An absolute encoder reads the steering angle of an AGV wheel unit off a fixed toothed ring. This gear links the two. Heights count from the encoder's face.

- Encoder shaft: 6 mm, tip at 23, with a 0.5 mm deep flat from 6.5 upward.
- Ring: 110 teeth, module 2, 20°, centre distance 132 mm, teeth from 11 to 28.
- Three M3 screw heads, 5.5 mm across, stand on a 15 mm radius round the shaft up to height 8. The plate under them is at 5, with a 20 mm hole round the shaft.
- The chassis passes at 33.
- The gear carries only the encoder's friction. Backlash should stay near 0.1° of steering angle.
- It must be possible to set the gear and take it off from above.
- 300 are needed yearly.

A 132 mm centre distance gives 22 teeth, so the encoder turns exactly five times per steering turn. With almost no load, 6061 is strong enough and cheap to turn and hob.

The teeth are 8 mm wide and 48 mm over the tips, so they spread over the three screw heads. A hub 18 mm across and 9 mm high lifts them. Set at height 5.5, it puts the teeth from 14.5 to 22.5, which is 6.5 mm above the heads and within the ring's width. The hub itself passes 3.2 mm inside the heads.

An M4 set screw through the hub, 4.5 mm up, bears on the shaft's flat. That fixes the angle and leaves the gear removable.

The teeth are cut 0.1 mm thin. With the same on the ring, the play is 0.2 mm at a 110 mm radius, or 0.1° of steering.

The model, in build123d:

```python
"""Encoder gear. z = 0 is the hub's lower end, 5.5 above the encoder's face."""

import math
from build123d import *

PRESSURE_ANGLE = 20
LEAD = 0.5
BACKLASH = 0.07
STEER_M = 2
STEER_BACKLASH = 0.1
ENCODER_TEETH = 22
ENCODER_SHAFT = 6
GEAR_HUB_D = 18
GEAR_HUB_H = 9
GEAR_W = 8


def polar(radius, angle):
    return radius * math.cos(math.radians(angle)), radius * math.sin(math.radians(angle))


def chamfered(outside, inside):
    """Outer and inner lines of a turned piece as (diameter, z). A third number on a corner is its chamfer."""
    loop, lines = outside + inside[::-1], ([], [])
    for k, (d, z, *size) in enumerate(loop):
        corner = Vector(d / 2, z)
        ways = [(Vector(n[0] / 2, n[1]) - corner).normalized() for n in (loop[k - 1], loop[(k + 1) % len(loop)])]
        spots = [corner + way * size[0] for way in ways] if size else [corner]
        lines[k >= len(outside)].extend((2 * spot.X, spot.Y) for spot in spots)
    return lines[0], lines[1][::-1]


def half_section(outside, inside=None):
    outer, inner = chamfered(outside, inside or [(0, outside[0][1]), (0, outside[-1][1])])
    with BuildSketch(Plane.XZ) as section:
        with BuildLine():
            Polyline(*[(d / 2, z) for d, z in outer + inner[::-1]], close=True)
        make_face()
    return section.sketch


def tip_d(module, teeth, shift=0):
    return module * (teeth + 2 + 2 * shift)


def half_tooth(module, teeth, shift, backlash, radius):
    """Half the angle that an involute tooth takes up at a radius."""
    pressure = math.radians(PRESSURE_ANGLE)
    here = math.acos(min(1, module * teeth / 2 * math.cos(pressure) / radius))
    thickness = module * (math.pi / 2 + 2 * shift * math.tan(pressure)) - backlash
    return math.degrees(thickness / (module * teeth) + math.tan(pressure) - pressure - math.tan(here) + here)


def tooth_gaps(module, teeth, shift=0, backlash=BACKLASH, z=0):
    """The gaps of an external gear, with a tooth on +x."""
    root, tip = module * (teeth / 2 - 1.25 + shift), tip_d(module, teeth, shift) / 2 + 0.2
    start = max(root + 0.25 * module, module * teeth / 2 * math.cos(math.radians(PRESSURE_ANGLE)))
    radii = [start + (tip - start) * share for share in (0, 0.4, 1)]
    angles = [half_tooth(module, teeth, shift, backlash, r) for r in radii]
    foot = angles[0] + math.degrees(0.15 * module / root)
    with BuildSketch(Plane.XY.offset(z)) as gaps:
        with BuildSketch(mode=Mode.PRIVATE) as gap:
            with BuildLine():
                near = ThreePointArc(*[polar(r, a) for r, a in zip(radii, angles)])
                far = ThreePointArc(*[polar(r, 360 / teeth - a) for r, a in zip(radii, angles)])
                Polyline(near @ 0, polar(root, foot), polar(root, 360 / teeth - foot), far @ 0)
                Line(near @ 1, far @ 1)
            make_face()
        with PolarLocations(0, teeth):
            add(gap.sketch)
    return gaps.sketch


ENCODER_GEAR_TIP = tip_d(STEER_M, ENCODER_TEETH)
ENCODER_GEAR = ([(GEAR_HUB_D, 0, LEAD), (GEAR_HUB_D, GEAR_HUB_H), (ENCODER_GEAR_TIP, GEAR_HUB_H, LEAD), (ENCODER_GEAR_TIP, GEAR_HUB_H + GEAR_W, LEAD)],
                [(ENCODER_SHAFT, 0, LEAD), (ENCODER_SHAFT, GEAR_HUB_H + GEAR_W, LEAD)])

with BuildPart() as gear:
    revolve(half_section(*ENCODER_GEAR), Axis.Z)
    extrude(tooth_gaps(STEER_M, ENCODER_TEETH, backlash=STEER_BACKLASH), GEAR_HUB_H + GEAR_W, mode=Mode.SUBTRACT)
    with BuildSketch(Plane.YZ):
        with Locations((0, GEAR_HUB_H / 2)):
            Circle(4 / 2)
    extrude(amount=GEAR_HUB_D, mode=Mode.SUBTRACT)

result = gear.part
```
